As a stem is pulled through a harvester head, this stationary knife strips the branches on the side nearest the frame. It stands on a steel plate whose front edge is an arc of 450 mm radius. The datum is the arc's centre, at the height of the plate's top.

- It should cover about 37° of the arc on each side of the middle, and follow it.
- Branches are up to 80 mm thick and press down on the edge with 36.5 kN.
- The plate has four M16 threads at a radius of 508 mm, 7° and 19° either side of the middle.
- An M16 screw steadies each end from the side, 36 mm up and 383 mm behind the datum, from lugs 301 mm either side of the middle.
- Pin caps, 68 mm across, stand on the plate 225 mm either side and 525 mm behind the datum.
- The edge must be resharpenable, and the knife replaceable with hand tools.
- Quantity: 200 a year.

A curved blade with a foot and changing height would need many welds in plate, and 200 a year won't pay for forging dies. I sand cast it in 42CrMo4, which hardens for a lasting edge, with 1.5° of draft.

The 26 mm wall stands directly over the plate's front edge, so the branch load goes down into the plate: 36,500 / (80 × 26) = 18 MPa. The edge is up to 11 mm in front of the wall's middle, so bending adds 36,500 × 11 / (80 × 26² / 6) = 45 MPa. The 63 MPa in all is still little for hardened 42CrMo4. The screws only hold it in place. The ground edge falls from about 146 mm near the middle to about 76 mm at the ends, so a branch is cut progressively. It is ground to 40° after hardening, and can be ground again.

The foot is 18 mm thick and 80 mm wide where the four screws are. Toward the ends it narrows to 34 mm, but only past the pin caps: it clears them by about 6 mm. A foot of 84 mm would leave about 2 mm, which a sand casting's tolerance can use up. Its underside is milled flat. Holes of 17.5 mm have 30 mm seats, 2 mm deep, because a cast surface wouldn't seat the heads squarely. The side screws need a seat too: without one, each would meet the bare rear corner of the wall, about 4 mm off its own axis. So each end is milled flat, square to its screw and 270 mm from the middle, where the screw's whole tip bears on it. The screw has to cross 31 mm from the lug, which is itself 20 mm thick, so I have asked the frame's designer for M16 × 55: that leaves 4 mm free under the head, and the screw tightens on the knife, not on the lug.

CAD program (CadQuery, mm):

```python
"""Fixed knife."""

import math
import cadquery as cq


def polar(radius, angle, centre=(0, 0)):
    return (centre[0] + radius * math.cos(math.radians(angle)), centre[1] + radius * math.sin(math.radians(angle)))


CLEAR = {3: 3.4, 4: 4.5, 5: 5.5, 6: 6.6, 8: 9, 10: 11, 12: 13.5, 16: 17.5, 20: 22}
THROAT_R = 450
DRAFT = math.tan(math.radians(1.5))
EDGE_LAND = 3
EDGE_ANGLE = 40
ROOT_R = 6
TOP_KNIFE_ROWS, TOP_KNIFE_WALL = [(5, 148), (17, 120), (29, 93), (37, 78)], 26
TOP_HEELS, TOP_HEEL_Z, TOP_BEVEL_H = [((0, 0), 551, 70, 110), ((-121, 20), 559, 34, 84), ((121, 20), 559, 96, 146)], 30, 130  # middle, right and left
TOP_KNIFE_FOOT, TOP_KNIFE_BOLT_R, TOP_KNIFE_BOLTS, TOP_KNIFE_SEAT = (80, 18), 508, (-19, -7, 7, 19), 30
TOP_KNIFE_END = 270  # from the middle to the flat at each end, which a side screw bears on

TOP_KNIFE_HOLES = [polar(TOP_KNIFE_BOLT_R, 90 + angle) for angle in TOP_KNIFE_BOLTS]


def blended(points, *corners):
    """The wire through a row of points; the corners with these numbers are eased into a curve between their neighbours."""
    points = [cq.Vector(*point) for point in points]
    kept = [k for k in range(len(points)) if k not in corners]
    return cq.Wire.assembleEdges([cq.Edge.makeBezier(points[a:b + 1]) if b == a + 2 else cq.Edge.makeLine(points[a], points[b])
                                  for a, b in zip(kept, kept[1:] + kept[:1])])


def bevel(centre, radius, start, end, z):
    """What the grinder takes: all above the face that rises inwards from a heel line at this height."""
    run = TOP_BEVEL_H * math.tan(math.radians(EDGE_ANGLE))
    return (
        cq.Workplane("XZ", origin=(*centre, z))
        .polyline([(radius, 0), (radius, TOP_BEVEL_H), (radius - run, TOP_BEVEL_H)])
        .close()
        .revolve(end - start, (0, 0, 0), (0, 1, 0))
        .rotate((*centre, 0), (*centre, 1), start)
    )


def fixed_knife_casting(stock=0):
    """Its origin is the arc's centre, at the height of the plate's top; stock is what the foot has for facing."""
    wall, (foot, foot_t) = TOP_KNIFE_WALL, TOP_KNIFE_FOOT
    rows = [(-angle, height) for angle, height in reversed(TOP_KNIFE_ROWS)] + TOP_KNIFE_ROWS

    def section(angle, height):
        width = foot if abs(angle) < 25 else wall + 8
        outline = [(-DRAFT * stock, -stock), (width + DRAFT * stock, -stock), (width - DRAFT * foot_t, foot_t), (wall + ROOT_R, foot_t), (wall + 0.2, foot_t), (wall, foot_t + ROOT_R),
                   (wall - 3, height - 32), (DRAFT * height + EDGE_LAND, height), (DRAFT * height, height)]
        lean = DRAFT * angle / rows[-1][0]  # gives the ends their draft
        return blended([(*polar(lean * z, 180 - angle, polar(THROAT_R + u, 90 - angle)), z) for u, z in outline], 4)

    casting = cq.Workplane("XY")
    for (a, height_a), (b, height_b) in zip(rows, rows[1:]):
        sections = [section(a, height_a), section((a + b) / 2, (height_a + height_b) / 2), section(b, height_b)]
        casting = casting.union(cq.Workplane(obj=cq.Solid.makeLoft(sections)))
    return casting


knife = fixed_knife_casting()
for heel in TOP_HEELS:
    knife = knife.cut(bevel(*heel, TOP_HEEL_Z))

# the ends are milled square to the side screws
ends = cq.Workplane("XY").pushPoints([(side * (TOP_KNIFE_END + 50), 400) for side in (-1, 1)]).box(100, 200, 400)
knife = knife.cut(ends)

knife = (
    knife.copyWorkplane(cq.Workplane("XY", origin=(0, 0, TOP_KNIFE_FOOT[1])))
    .pushPoints(TOP_KNIFE_HOLES)
    .cboreHole(CLEAR[16], TOP_KNIFE_SEAT, 2)
)

result = knife
```
